Two halves, one in front and one behind, clamp each axle tube of a gearbox to a vehicle frame; design one half that serves in both places. The tube is 70 mm in diameter and offers 180 mm of free length. From behind, two upright 12 mm frame plates reach the clamp, centred 38 mm to each side of its middle; they end 51 mm above and below the tube's axis. The front half must come off to lift the gearbox out. In the worst case the axle pushes forward with 6 kN and up or down with 4 kN. Nothing may hang more than 120 mm below the tube's axis, where mud and stones pass. The yearly need is 800 halves.

A bored clamp block would need machining on every piece. Instead the half is 6 mm S355 plate, laser-cut with its holes and bent four times by 45 degrees. It touches the tube along three lines, on a flat and two flanks, so a pair centres the tube on six lines without a bore.

The shell is 110 mm wide, enough for both frame plates with room for their welds. Its flanges end 94 mm above and below the axis. Each pair leaves 1 mm between its flanges, so the bolts draw the shells onto the tube before the flanges meet.

Four 13 mm holes take M12 bolts, 74 mm above and below the axis and 30 mm to each side. Under the 6 kN push, each flange of the front half carries 3 kN, and the plate bends most where its flank bears on the tube, 49 mm from the bolts: 3,000 × 49 / (110 × 6² / 6) = 223 MPa. The 4 kN up or down, shared by the two flanges 23 mm behind that line, adds 2,000 × 23 / 660 = 70 MPa. The sum of 293 MPa is below the 355 MPa yield point of S355, but not by much. All bends have the same 8 mm inner radius, so one tool makes them.

CAD program (CadQuery, mm):

```python
"""Clamp shell, lying on its flanges. The origin is on the tube's axis, which runs along y; z points away from the other half, and x is upright on the vehicle."""

import math
import cadquery as cq

THIN = 6
AXLE_TUBE_D = 70
CLAMP_W = 110
CLAMP_H = 188
CLAMP_GAP = 1
CLAMP_BEND = 8
CLAMP_BOLTS = [(a, b) for a in (-74, 74) for b in (-30, 30)]


def clamp_line(offset):
    """One face of the clamp shell, (along, height over the axle): a flat and two flanks that touch the axle tube, and two flanges."""
    reach, foot = AXLE_TUBE_D / 2 + offset, CLAMP_GAP / 2 + offset
    half = [(CLAMP_H / 2, foot), (reach * math.sqrt(2) - foot, foot), (reach * (math.sqrt(2) - 1), reach)]
    return half + [(-x, z) for x, z in half[::-1]]


def bends(*heights):
    """Picks the bend edges at these heights, leaving out the flange ends."""
    return lambda e: abs(e.Center().x) < CLAMP_H / 2 - 1 and any(abs(e.Center().z - z) < 0.01 for z in heights)


shell = (
    cq.Workplane("XZ")
    .polyline(clamp_line(0) + clamp_line(THIN)[::-1])
    .close()
    .extrude(CLAMP_W / 2, both=True)
)
# the outside of each bend
shell = shell.edges("|Y").filter(bends(CLAMP_GAP / 2, AXLE_TUBE_D / 2 + THIN)).fillet(CLAMP_BEND + THIN)
# the inside of each bend
shell = shell.edges("|Y").filter(bends(CLAMP_GAP / 2 + THIN, AXLE_TUBE_D / 2)).fillet(CLAMP_BEND)

bolt_holes = cq.Workplane("XY").pushPoints(CLAMP_BOLTS).circle(13 / 2).extrude(20)

result = shell.cut(bolt_holes)
```
